Datum: on the ground under the robot's centre; x forward, y left, z up, mm.

- Carries converters, fuses, relays and a control board, about 2.5 kg, so that they can be wired on the bench and fitted together.
- Sits on the hull floor at z 227, on four M6 weld studs, 12 long, at x −570 and −300, y ±140. Each has a weld collar at its foot, 7.5 across and 1 high.
- Room: x −588 to −280, y ±255. Two M12 bolt heads, 7.5 high, stand on the floor in it at x −365, y ±215.
- Unit seats at z 252, each with two M4 screws from above, at y ± half spacing. As (x, y, half spacing): (−345,−56,50) (−345,70,48) (−420,−170,36) (−510,−184,28) (−345,−170,24) (−420,−60,46) (−505,−100,40) (−505,0,40) (−505,100,40) (−418,50,40).
- Control board: four M3 at x −415 ±40, y 160 ±50.
- Converters give off about 60 W at full output. Closed hull, no fan.
- 100 a year.

Ten units and a board have to come out in one lift, and their heat has to spread. I use 3 mm 5052 aluminium, which conducts well and folds without cracking at a 4 mm inside radius. It is laser-cut and bent into a low table: a 440 mm wide top with a riser and a 30 mm foot at the front and rear.

The top stands 22 mm clear of the floor. Nuts and screw ends have room below, so every unit is screwed down from above. The top takes 24 self-clinching nuts, twenty M4 in 5.4 mm holes and four M3 in 4.2 mm holes. Loose nuts under a fitted tray could not be reached.

The feet have 9.5 mm holes on the M6 studs, which gives the 7.5 mm weld collars 1 mm all round. Holes of 8 mm would leave 1 mm round the threads but only 0.25 mm round the collars, too little for four welded studs and a sheet with four bends. The M6 flange nuts, 14.2 mm across, still cover the larger holes. With the shell and the deck frame above it off, and its outside cables undone, removing four nuts frees the whole tray. The feet end at x −582 and −288, inside the room given.

The model, in CadQuery:

```python
"""Electrics tray."""

import cadquery as cq

HULL = 3.04
CLINCH = {3: (4.2, 6.3, 1.5), 4: (5.4, 7.9, 2), 5: (6.4, 8.7, 2), 6: (8.7, 11, 4)}  # self-clinching nuts: shank, body, height
FLOOR = 227
TRAY_X, TRAY_FOOT, TRAY_HALF, TRAY_Z = (-552, -318), 30, 220, 252
TRAY_STUDS = [(x, y) for x in (TRAY_X[0] - 18, TRAY_X[1] + 18) for y in (-140, 140)]
ON_TRAY = {  # x, y and half the distance between the two screws, which lie along y
    "Main fuse": [(-345, -56, 50)], "Minus bar": [(-345, 70, 48)], "Contactor": [(-420, -170, 36)], "Precharge resistor": [(-510, -184, 28)], "Precharge relay": [(-345, -170, 24)],
    "Fuse block": [(-420, -60, 46)], "Converter 24 V": [(-505, -100, 40)], "Converter 19 V": [(-505, 0, 40)], "Converter 12 V": [(-505, 100, 40)], "Converter control": [(-418, 50, 40)],
}
BOARD_AT = (-415, 160)
BOARD_HOLES = [(x, y) for x in (-40, 40) for y in (-50, 50)]
BEND = 4  # inside radius


def tray_holes():
    """Clinch nuts of the tray: x, y, thread."""
    return [(x, y + s * half, 4) for places in ON_TRAY.values() for x, y, half in places for s in (-1, 1)] + [(BOARD_AT[0] + x, BOARD_AT[1] + y, 3) for x, y in BOARD_HOLES]


def at_bend(edge):
    """Whether an edge lies at a bend, not at the free end of a foot."""
    return TRAY_X[0] - TRAY_FOOT / 2 < edge.Center().x < TRAY_X[1] + TRAY_FOOT / 2


def on_skin(edge):
    """Whether an edge lies on the very bottom or top of the tray, outside a bend."""
    return not FLOOR + 1 < edge.Center().z < TRAY_Z - 1


(a, b), top = TRAY_X, TRAY_Z - HULL
section = [
    (a - TRAY_FOOT, FLOOR), (a, FLOOR), (a, top), (b, top), (b, FLOOR), (b + TRAY_FOOT, FLOOR),
    (b + TRAY_FOOT, FLOOR + HULL), (b + HULL, FLOOR + HULL), (b + HULL, TRAY_Z),
    (a - HULL, TRAY_Z), (a - HULL, FLOOR + HULL), (a - TRAY_FOOT, FLOOR + HULL),
]
tray = cq.Workplane("XZ").polyline(section).close().extrude(TRAY_HALF, both=True)
tray = tray.edges("|Y").filter(lambda e: at_bend(e) and not on_skin(e)).fillet(BEND)
tray = tray.edges("|Y").filter(lambda e: at_bend(e) and on_skin(e)).fillet(BEND + HULL)

tray = (
    tray.copyWorkplane(cq.Workplane("XY", origin=(0, 0, FLOOR + HULL)))
    .pushPoints(TRAY_STUDS)
    .hole(9.5, HULL)  # clears the studs' weld collars
)
for thread in (3, 4):
    tray = (
        tray.copyWorkplane(cq.Workplane("XY", origin=(0, 0, TRAY_Z)))
        .pushPoints([(x, y) for x, y, d in tray_holes() if d == thread])
        .hole(CLINCH[thread][0], HULL)
    )

result = tray
```
